A framed bathroom mirror holds its glass and a thin metal back in one slot, and something soft has to lie between them.

- Glass 4 mm thick and back panel 0.4 mm, both 486 × 745 mm with 53 mm corner radii.
- A rubber channel wraps the edges of all three layers, with legs 1.2 mm thick.
- The frame's slot is 8 mm wide.
- Sheets, rubber and slot together may vary by 0.7 mm either way; the pack must never rattle.
- It must not scratch the silvering or its film.
- Damp air reaches the pack's edge, and water must not be held against the silvering.
- Needed: 2,000 a year, one per mirror.

Glass, back and two rubber legs add up to 4 + 0.4 + 2.4 = 6.8 mm, which leaves 1.2 mm in the slot. A 2 mm foam sheet makes the free stack 8.8 mm, so 0.8 mm has to be squeezed out. At the loose end of the scatter 0.1 mm of squeeze is left, and the pack still can't rattle. Nominally the foam settles at about 1.5 mm and the rubber gives the rest.

Closed-cell polyethylene is soft enough for the silvered side and takes up no water. The sheet has the same outline as the glass, so it supports the whole pane and its edge is caught in the channel. A flat outline with round corners needs only a steel-rule die, which is cheap enough for 2,000 a year.

CAD program (CadQuery, mm):

```python
"""Cushion. Drawn free; the frame squeezes it to about 1.5 mm."""

import cadquery as cq

SPAN_X, SPAN_Y, BEND_R = 480, 739, 50
CUSHION_T = 2
PACK_OVER = 3                         # its edge, beyond the tube's centre line

thickness = CUSHION_T

# The frame's centre line, grown by PACK_OVER all round.
result = (
    cq.Workplane("XY")
    .rect(SPAN_X + 2 * PACK_OVER, SPAN_Y + 2 * PACK_OVER)
    .extrude(thickness)
    .edges("|Z")
    .fillet(BEND_R + PACK_OVER)
)
```
